- Main body of a folding drone arm: joins rotor and motor to the hinge. 400,000 a year; no side cores.
- Datum: rotor axis at the arm's belly, x outward, z up, mm.
- Hinge pin at (-81, -5): 4.25 mm at z 2.9, widening to 4.53 at z 11.05, between fixed faces at z 2.85 and 11.25. The arm folds 112°, and at each end of the swing a wall of its neck meets a fixed stop.
- A springy 45° nib presses on the root above z 8.45, at 154° about the pin when open and 266° when folded.
- Motor: 7 x 20 mm, axis at z 7.8, x -29.7 to -9.7, giving off 0.8 W. Two 0.85 mm leads leave round the pin.
- Crown gear: 17.8 mm across. Upper bush: 4 x 1.5 mm, from z 12.35.
- A cover closes the belly and presses the motor up, screwed at (-12, ±7.1), (-54, 0) and (11.1, 0). On a front arm it carries a landing leg, centred at (3.6, 0).
- A ring, 18 mm across with an 8.6 mm bore, is glued on the pod's top at z 14.9, with two 1.72 mm pegs at (0, ±6.6).
- A blade guard fits over two 3 mm pins at radius 10.4, ±33° from x, and hooks in at the pod's outer end.
- Lift: 0.57 N.

Motor, gear and leads all have to go in by hand, so the arm is a channel open at the belly, moulded in ABS and drawn straight down. It is 10.4 mm wide and 14.1 high with 0.9 mm walls, and opens into a round pod over the gear.

At the hinge it steps to a neck 8.15 mm high. The hole tapers with the pin, from about 4.7 to 4.4 mm, so the play stays near 0.2 mm over the whole height and the arm doesn't rock more at one end. Two notches with 45° flanks, 112° apart, take the nib; ribs behind them back the thin rim. The skirt below is cut away where the leads come out.

Two cradles seat the motor near its ends. They are bored 0.03 mm wider than the can, so they don't grip it alone: the cover presses it into them, and a dab of glue keeps it from turning. Six 2.5 mm holes above it let its heat out. The bush seat holds by crush ribs, which spares its wall from stretching. The guard's catch window is open at the top, so it needs no side core.

The part in FreeCAD (millimetres):

```python
"""Arm shell CCW."""

import math
import FreeCAD as App
import Part
from FreeCAD import Vector

WALL, RIB, DRAFT = 1.05, 1.05, 1.0
SMALL_SCREW = dict(d=1.4, length=5, pilot=1.1, clear=1.6, bore=3.1, boss=3.1)
SHORT_SCREW = dict(SMALL_SCREW, length=4)
ARM_LENGTH, PIVOT_OFFSET, FOLD = 81, 5, 112
ARM_HALF, ARM_HEIGHT, ARM_WALL = 5.2, 14.1, 0.9
NECK_LOW, NECK_HIGH, RAMP_FROM, RAMP_TO, HEEL, STOP_RIB = 2.9, 11.05, -62, -58, -76, -69.7
KNUCKLE_R = 6
PIN_D = 4.2
HINGE_BOSS = 6.8
CAM_BAND = 2.6
NIB_AT = 206
NIB_R = 0.4
NIB_DEPTH = 0.58
NIB_FLANK = 45
NOTCHES = (NIB_AT, NIB_AT - FOLD)
POD_R, POD_TOP, POD_NOSE, POD_NOSE_R, POD_STEP = 10.7, 14.9, 5, 8.5, 7.5
GUARD_PINS, GUARD_PIN_D, GUARD_PIN_TOP = 33, 3, 13
VENTS, VENT_D = [(x, y) for x in (-25, -19.6, -14.2) for y in (-2.3, 2.3)], 2.5
EAR, EAR_TOP, EAR_SEAT, MID_SCREW = (-12, 7.1), 3.8, 2.6, -54
POD_SCREW = (11.1, 0)
POD_SEAT = 1.4
POD_BOSS = 2.6
LUG = (-3.2, 0.8)
RING_PEGS = [(0, -6.6), (0, 6.6)]
PEG_D = 1.8
BUSH_PRESS = 0.08
MOTOR_D = 7
MOTOR_FACE = -9.7
MOTOR_Z = 7.8
CRADLES = (-11.7, -28)
BUSH_D = 4
BUSH_LENGTH = 1.5
BUSH_RIBS = 6
UPPER_BUSH = POD_TOP - WALL - BUSH_LENGTH


def slope(height, angle=DRAFT):
    return abs(height) * math.tan(math.radians(angle))


def polar(radius, angle, about=(0, 0)):
    return about[0] + radius * math.cos(math.radians(angle)), about[1] + radius * math.sin(math.radians(angle))


def oblong(x0, y0, x1, y1, r=0):
    (x0, x1), (y0, y1) = sorted((x0, x1)), sorted((y0, y1))
    return [(x0, y0, r), (x1, y0, r), (x1, y1, r), (x0, y1, r)]


def inset(outline, by):
    """The outline with its sides moved inward, by one distance or by one for each side."""
    by = by if isinstance(by, list) else [by] * len(outline)
    corners, moved = [Vector(p[0], p[1], 0) for p in outline], []
    for k, here in enumerate(corners):
        a, b = (here - corners[k - 1]).normalize(), (corners[(k + 1) % len(corners)] - here).normalize()
        turn = a.cross(b).z
        point = here + (b * by[k - 1] - a * by[k]) * (1 / turn)
        r = outline[k][2] if len(outline[k]) > 2 else 0
        moved.append((point.x, point.y, r and max(r - math.copysign(1, turn) * by[k], 0.2)))
    return moved


def contour(outline, z=0):
    """The outline as a wire with its corners rounded."""
    corners, runs, edges = [Vector(p[0], p[1], z) for p in outline], [], []
    for k, here in enumerate(corners):
        r = outline[k][2] if len(outline[k]) > 2 else 0
        a, b = (corners[k - 1] - here).normalize(), (corners[(k + 1) % len(corners)] - here).normalize()
        half = a.getAngle(b) / 2
        runs.append([here + a * (r / math.tan(half)), here + (a + b).normalize() * (r / math.sin(half) - r), here + b * (r / math.tan(half))] if r else [here])
    for run, following in zip(runs, runs[1:] + runs[:1]):
        if len(run) > 1:
            edges.append(Part.Arc(*run).toShape())
        edges.append(Part.LineSegment(run[-1], following[0]).toShape())
    return Part.Wire(edges)


def prism(outline, z0, z1, draft=0):
    """The outline at z0 drawn out to z1; it narrows on the way by the draft angle, or widens if that is negative."""
    if not draft:
        return Part.Face(contour(outline, z0)).extrude(Vector(0, 0, z1 - z0))
    return Part.makeLoft([contour(outline, z0), contour(inset(outline, slope(z1 - z0, draft)), z1)], True, True)


def lengthwise(profile, y0, y1):
    """A front profile (x, z) drawn out along y."""
    points = [Vector(p[0], y0, p[1]) for p in profile]
    return Part.Face(Part.makePolygon(points + points[:1])).extrude(Vector(0, y1 - y0, 0))


def block(x0, y0, z0, x1, y1, z1):
    return Part.makeBox(x1 - x0, abs(y1 - y0), z1 - z0, Vector(x0, min(y0, y1), z0))


def rib(x0, y0, x1, y1, tip, root):
    """A rib with this outline at its tip, which thickens toward its root."""
    return prism(oblong(x0, y0, x1, y1), tip, root, -0.6)


def post(at, d, z0, z1, draft=0):
    """A round post of diameter d at z0; it narrows toward z1 by the draft angle, or widens if that is negative."""
    base, way = Vector(at[0], at[1], z0), Vector(0, 0, math.copysign(1, z1 - z0))
    if draft:
        return Part.makeCone(d / 2, d / 2 - slope(z1 - z0, draft), abs(z1 - z0), base, way)
    return Part.makeCylinder(d / 2, abs(z1 - z0), base, way)


def turned(profile):
    """A half section (radius, z) revolved about Z."""
    face = Part.Face(contour(profile))
    face.rotate(Vector(0, 0, 0), Vector(1, 0, 0), 90)
    return face.revolve(Vector(0, 0, 0), Vector(0, 0, 1), 360)


def lead_in(at, d, z, way, size=0.3):
    """The chamfer at the mouth of a hole that runs from z the given way."""
    return post(at, d + 2 * size + 0.2, z - way * 0.1, z + way * (size + 0.05), 45)


def pilot(screw, at, face, seat):
    """The pilot hole that starts at face, for a screw whose head bears at seat."""
    way = math.copysign(1, face - seat)
    return post(at, screw["pilot"], face - way * 0.1, seat + way * (screw["length"] + 0.7))


PIVOT = (-ARM_LENGTH, PIVOT_OFFSET)
CAM_R = KNUCKLE_R - slope(NECK_HIGH - NECK_LOW)
HEEL_FACES = math.degrees(math.atan2(-ARM_HALF - PIVOT[1], HEEL - PIVOT[0]) - math.acos((KNUCKLE_R - 0.1) / math.hypot(HEEL - PIVOT[0], ARM_HALF + PIVOT[1])))


def on_knuckle(outline, angle):
    """An outline (outward, along the rim, corner radius) laid at this angle about the pivot of the clockwise arm."""
    return [(*polar(v, angle + 90, polar(u, angle, PIVOT)), r) for u, v, r in outline]


def vee(radius, back):
    """The notch for the nib of a detent."""
    flank = math.radians(NIB_FLANK)
    apex = CAM_R - NIB_DEPTH - NIB_R * (1 / math.cos(flank) - 1)
    return [(apex, 0, radius), (back, (apex - back) / math.tan(flank), 0), (back, (back - apex) / math.tan(flank), 0)]


def under_arm():
    """All that lies under the belly line of an arm."""
    line = [(-110, NECK_LOW), (RAMP_FROM, NECK_LOW), (RAMP_TO, 0), (40, 0)]
    return lengthwise([(-110, -30), *line, (40, -30)], -40, 40)


def pod_nose(wall=0):
    """The socket for a propeller guard at the outer end of the pod."""
    turn = math.degrees(math.acos((POD_R - 0.15 - POD_NOSE_R) / POD_NOSE))
    near, tip = polar(POD_R - 0.15 - wall, turn), POD_NOSE + POD_NOSE_R / math.cos(math.radians(turn)) - wall / math.cos(math.radians(turn))
    return [(0, -4, 0), (near[0], -near[1], 0), (tip, 0, POD_NOSE_R - wall), (*near, 0), (0, 4, 0)]


def arm_form(wall=0):
    """The body of the clockwise arm, wall under its skin."""
    outline = [(HEEL, -ARM_HALF, 2), (-5, -ARM_HALF, 0), (-5, ARM_HALF, 0), (PIVOT[0], ARM_HALF, 0), (*polar(KNUCKLE_R - 0.1, HEEL_FACES, PIVOT), 0)]
    plan = inset(outline, [wall - slope(1)] * 3 + [-1.5 * bool(wall), wall])
    side = [(-100, -5), (0, -5), (0, ARM_HEIGHT), (RAMP_TO, ARM_HEIGHT), (RAMP_FROM, NECK_HIGH), (-100, NECK_HIGH)]
    form = prism(plan, -1, 16, DRAFT).common(lengthwise(inset(side, wall), -20, 20))
    if not wall:
        edge = ARM_HALF - slope(ARM_HEIGHT)
        low, high = (edge + 4.5, ARM_HEIGHT - 5), (edge - 1.4, ARM_HEIGHT + 0.9)
        points = [Vector(-100, y, z) for y, z in (low, high, (-high[0], high[1]), (-low[0], low[1]), low)]
        bevelled = Part.Face(Part.makePolygon(points)).extrude(Vector(100, 0, 0))
        form = form.common(bevelled.fuse(block(-100, -20, -5, 0, 20, ARM_HEIGHT - 4)).removeSplitter())
    form = form.fuse(post(PIVOT, 2 * (KNUCKLE_R - wall + slope(NECK_LOW + 1)), -1, NECK_HIGH - wall, DRAFT))
    top = POD_TOP - wall * WALL / ARM_WALL
    form = form.fuse(turned([(0, -1), (POD_R - wall + slope(1), -1), (POD_R - wall - slope(ARM_HEIGHT), ARM_HEIGHT - 0.3 - 0.5 * wall), (POD_R - 1.1 - 0.6 * wall, top), (0, top)]))
    form = form.fuse(prism(pod_nose(wall), -1, POD_STEP - wall, DRAFT))
    return form.removeSplitter().Solids[0]


def arm_notches():
    """Open from below: the notches for the cover's ears and lugs, and the knuckle's skirt where the leads leave."""
    ears = [prism(oblong(EAR[0] - 2.75, s * 3.8, EAR[0] + 2.75, s * 10), EAR_TOP, -2, -DRAFT).cut(post((0, 0), 2 * POD_R + 0.3, -3, 5)) for s in (1, -1)]
    fan = [polar(3.6, 78, PIVOT), polar(12, 78, PIVOT), polar(14, 150, PIVOT), polar(12, 222, PIVOT), polar(3.6, 222, PIVOT), polar(4.4, 186, PIVOT), polar(4.4, 150, PIVOT), polar(4.4, 114, PIVOT)]
    lugs = [block(LUG[0] - 0.1, s * 8, -2, LUG[1] + 0.1, s * 12, WALL) for s in (1, -1)]
    return [*ears, *lugs, prism(fan, NECK_HIGH - CAM_BAND, 0, -DRAFT)]


def bush_seat(floor, mouth):
    """The seat of a bush with its lead-in; it grips by crush ribs, so that its wall isn't stretched"""
    way = math.copysign(1, mouth - floor)
    ribs = [post(polar((BUSH_D - BUSH_PRESS) / 2 + 0.4, 360 * k / BUSH_RIBS), 0.8, floor - way, mouth + 2 * way) for k in range(BUSH_RIBS)]
    return [post((0, 0), BUSH_D + 0.08, floor, mouth + way, -DRAFT).cut(ribs), lead_in((0, 0), BUSH_D - BUSH_PRESS, mouth, -way)]


COVER_SCREWS = [EAR, (EAR[0], -EAR[1]), (MID_SCREW, 0)]


def motor_room(d):
    return Part.makeCylinder(d / 2, MOTOR_FACE + 40, Vector(-40, 0, MOTOR_Z), Vector(1, 0, 0))


def ear_outline(side, radius, root):
    (x, y), r = EAR, radius - 0.05
    half = [(x - radius, root, 0), (x + radius, root, 0), (x + radius, y + radius, r), (x - radius, y + radius, r)]
    return [(u, side * v, c) for u, v, c in half][::side]


def make_arm_shell_cw():
    mid_wall = arm_form(ARM_WALL / 2)
    arm = arm_form()
    pin = turned([(0, POD_STEP - 0.5), (GUARD_PIN_D / 2, POD_STEP - 0.5), (GUARD_PIN_D / 2 - 0.1, GUARD_PIN_TOP, 0.6), (0, GUARD_PIN_TOP)])
    arm = arm.fuse([pin.translated(Vector(*polar(POD_R - 0.3, s * GUARD_PINS), 0)) for s in (1, -1)])
    arm = arm.fuse([prism([(x, y, r and r - 0.15) for x, y, r in ear_outline(s, 1.65, 4.6)], EAR_TOP, 10, DRAFT) for s in (1, -1)])
    arm = arm.fuse(prism(oblong(-10.4, -6.6, -6, 6.6, 0.6), -1, ARM_HEIGHT - 0.4, DRAFT))
    arm = arm.cut([arm_form(ARM_WALL), under_arm(), *arm_notches()])
    # hinge tube with its spoke and the ribs behind the cam's notches, screw boss, motor cradles and the seat of the upper bush
    inside = [post(PIVOT, HINGE_BOSS, NECK_LOW, NECK_HIGH - 0.4, -0.6), rib(PIVOT[0] + 3, ARM_HALF - 1.2, PIVOT[0] + 5.6, ARM_HALF - 0.2, NECK_LOW + 2, NECK_HIGH - 0.4)]
    inside += [prism(on_knuckle(oblong(3, -1.1, CAM_R - 0.4, 1.1), a), NECK_HIGH - CAM_BAND, NECK_HIGH - 0.4, -0.6) for a in NOTCHES]
    foot = NECK_LOW + WALL + 0.15  # a strut and a bulkhead back the walls where they meet the stops; a notch holds the leads
    inside += [prism(on_knuckle(oblong(3, -RIB / 2, 12, RIB / 2), -66), foot, NECK_HIGH - 0.6, -0.6).common(mid_wall)]
    inside += [rib(STOP_RIB - RIB / 2, -4.6, STOP_RIB + RIB / 2, 4.6, foot, NECK_HIGH - 0.4).cut(block(STOP_RIB - 2, 0, 0, STOP_RIB + 2, 2, foot + 0.9))]
    inside += [post((MID_SCREW, 0), SMALL_SCREW["boss"], EAR_TOP, ARM_HEIGHT - 0.4, -0.6)]
    cheeks = prism(oblong(-40, -MOTOR_D / 2 - 0.02, 0, MOTOR_D / 2 + 0.02), MOTOR_Z, 0, -DRAFT)
    inside += [rib(x - RIB / 2, -4.5, x + RIB / 2, 4.5, MOTOR_Z - 0.8, ARM_HEIGHT - 0.5).cut(motor_room(MOTOR_D + 0.03)).cut(cheeks) for x in CRADLES]
    inside += [post((0, 0), BUSH_D + 2 * WALL + 0.1, UPPER_BUSH, POD_TOP - 0.5, -DRAFT)]
    # under the guard's socket a screw boss and two ribs bear on the pod's floor, and take the landing load from the leg
    nose = [post(POD_SCREW, SMALL_SCREW["boss"], POD_BOSS, POD_TOP, -0.6), rib(POD_NOSE + POD_NOSE_R - 1.85, -3.3, 14, 3.3, POD_BOSS + 0.1, POD_STEP)]
    nose += [rib(9.5, -RIB / 2, 12, RIB / 2, WALL, POD_TOP).rotated(Vector(0, 0, 0), Vector(0, 0, 1), s * GUARD_PINS) for s in (1, -1)]
    arm = arm.fuse([*inside, *[solid.common(mid_wall) for solid in nose]])
    holes = [post(PIVOT, PIN_D + 0.52, NECK_HIGH + 0.1, NECK_LOW - 0.1, DRAFT), lead_in(PIVOT, PIN_D + 0.52, NECK_HIGH, -1)]
    holes += [*bush_seat(UPPER_BUSH + BUSH_LENGTH, UPPER_BUSH), post((0, 0), 3, 10, 16)]
    holes += [*[pilot(SHORT_SCREW, at, EAR_TOP, EAR_SEAT) for at in COVER_SCREWS[:2]], post((MID_SCREW, 0), SMALL_SCREW["pilot"], 0, ARM_HEIGHT - 1.4)]
    holes += [pilot(SHORT_SCREW, POD_SCREW, POD_BOSS, POD_SEAT)]
    holes += [post(at, VENT_D, ARM_HEIGHT - 1.2, 16) for at in VENTS] + [post(at, PEG_D, 13, 16) for at in RING_PEGS]
    holes += [post(polar(6.65, a + b), 3.9, 13, 16) for a in (0, 180) for b in (-45, 0, 45)]  # under the ring, to save weight
    holes += [prism(on_knuckle(vee(0.25, CAM_R + 0.5), a), NECK_HIGH - CAM_BAND - 0.1, NECK_HIGH + 1) for a in NOTCHES]
    # the window that a guard's hook catches in is open at the top, so that it needs no side core
    holes += [prism(oblong(POD_NOSE + POD_NOSE_R - 0.85, -2.9, 16, 2.9), 3.4, POD_STEP + 1, -DRAFT)]
    return arm.cut(holes).removeSplitter()


result = make_arm_shell_cw().mirror(Vector(0, 0, 0), Vector(0, 1, 0))
Part.show(result)
```
